Each of a servo motor's twelve coils, 77 turns of 0.4 mm wire, is wound on a former that then slides onto an iron tooth and insulates the coil from all iron. The tooth is 4 wide with 0.2 root radii and 50.4 long, give or take half a 0.35 sheet. Measured from the motor axis, its shoulder is a flat at 16.1 and the yoke closes the slot with a flat at 24.6. The next teeth stand 30 degrees away on either side, with a 0.2 insulating strip midway. Behind the stack, a ring for the wiring must be carried 5.5 beyond the iron, on supports between radius 16.1 and 17.1. The winding may reach 140 °C, runs from a 565 V link and is potted in epoxy. Need: 60,000 a year.

At 140 °C the plastic must keep its shape under wire tension, so it is PPS-GF40, injection moulded. Two mould halves form the wire channel, and a slide forms the hole.

Every tenth of wall costs copper. The walls are 0.8 along the tooth, which still fills over the length, and 1.0 round the ends. The hole is 4.1 wide and 0.4 longer than the stack, which covers its half sheet of tolerance. A 0.3 chamfer leads it onto the tooth and clears the root radii.

The cheeks follow the slot: 8.3 wide at the shoulder and 12.4 at the yoke. That leaves 0.3 between neighbours for the 0.2 strip. Between the cheeks the wire has 6.85 of height.

A tab 4 wide at each end of the inner cheek reaches 5.5 beyond the iron. The rear one carries the ring. Both ends are alike, so the bobbin cannot go on the wrong way round.

The model, in CadQuery:

```python
"""Coil bobbin."""

import math
import cadquery as cq

SHEET = 0.35
VARNISH = 0.01
SHEETS = 140
TEETH = 12
LAYER = SHEET + VARNISH
STACK = LAYER * SHEETS - VARNISH
STATOR_D = 55
TOOTH_W = 4
TIP_ROOT = 16.1
YOKE_AT = 24.6
BOBBIN_WALL, BOBBIN_PLAY, BOBBIN_END_PLAY, BOBBIN_LEAD, WIRE_R = 0.8, 0.05, 0.2, 0.3, 0.3
SADDLE_H, INNER_CHEEK, OUTER_CHEEK, END_H, TAB_W = 1.2, 3.3, 4.7, 5.5, 4
COIL_GAP = 0.3
SLOT_ANGLE = 180 / TEETH


def lean(length, angle):
    return length * math.tan(math.radians(angle))


def slot_side(along, gap):
    """Across a tooth: the line that keeps half of gap from the middle of the slot."""
    return lean(along, SLOT_ANGLE) - gap / 2 / math.cos(math.radians(SLOT_ANGLE))


HOLE_W, HOLE_L = TOOTH_W + 2 * BOBBIN_PLAY, STACK + 2 * BOBBIN_END_PLAY
EYE_W, EYE_L, EYE_R = HOLE_W + 2 * BOBBIN_WALL, STACK + 2 * SADDLE_H, SADDLE_H - BOBBIN_END_PLAY
COIL_FROM, COIL_TO = TIP_ROOT + BOBBIN_WALL, YOKE_AT - BOBBIN_PLAY - BOBBIN_WALL


def coil_side(along):
    return slot_side(along, COIL_GAP)


def rounded_block(start, width, length, radius, depth):
    """A block with rounded corners that runs outward from start along X."""
    return (
        cq.Workplane("YZ", origin=(start, 0, 0))
        .rect(width, length)
        .extrude(depth)
        .edges("|X")
        .fillet(radius)
    )


def bobbin_cheeks():
    """Both cheeks; the inner one has a tab at each end, and the connection ring sits on the rear tabs."""
    inner = rounded_block(TIP_ROOT, 2 * coil_side(TIP_ROOT), STACK + 2 * INNER_CHEEK, 2, BOBBIN_WALL)
    tabs = rounded_block(TIP_ROOT, TAB_W, STACK + 2 * END_H, BOBBIN_WALL, BOBBIN_WALL)
    outer = rounded_block(
        COIL_TO, 2 * coil_side(COIL_TO), STACK + 2 * OUTER_CHEEK, OUTER_CHEEK - BOBBIN_END_PLAY, BOBBIN_WALL
    )
    return inner.union(tabs), outer


def make_bobbin():
    """Insulates one coil from tooth, shoulders and yoke; it is alike at both ends."""
    inner, outer = bobbin_cheeks()
    eye = rounded_block(COIL_FROM, EYE_W, EYE_L, EYE_R, COIL_TO - COIL_FROM)
    y, z = EYE_W / 2 + WIRE_R, EYE_L / 2 + WIRE_R
    around_eye = cq.selectors.BoxSelector((0, -y, -z), (STATOR_D, y, z), boundingbox=True)
    return (
        eye.union(inner)
        .union(outer)
        .faces("|X")
        .edges(around_eye)
        .fillet(WIRE_R)
        .cut(cq.Workplane("XY").box(STATOR_D, HOLE_W, HOLE_L))
        # The lead-in also clears the roots of the tooth
        .faces("<X")
        .edges(around_eye)
        .chamfer(BOBBIN_LEAD)
    )


result = make_bobbin()
```
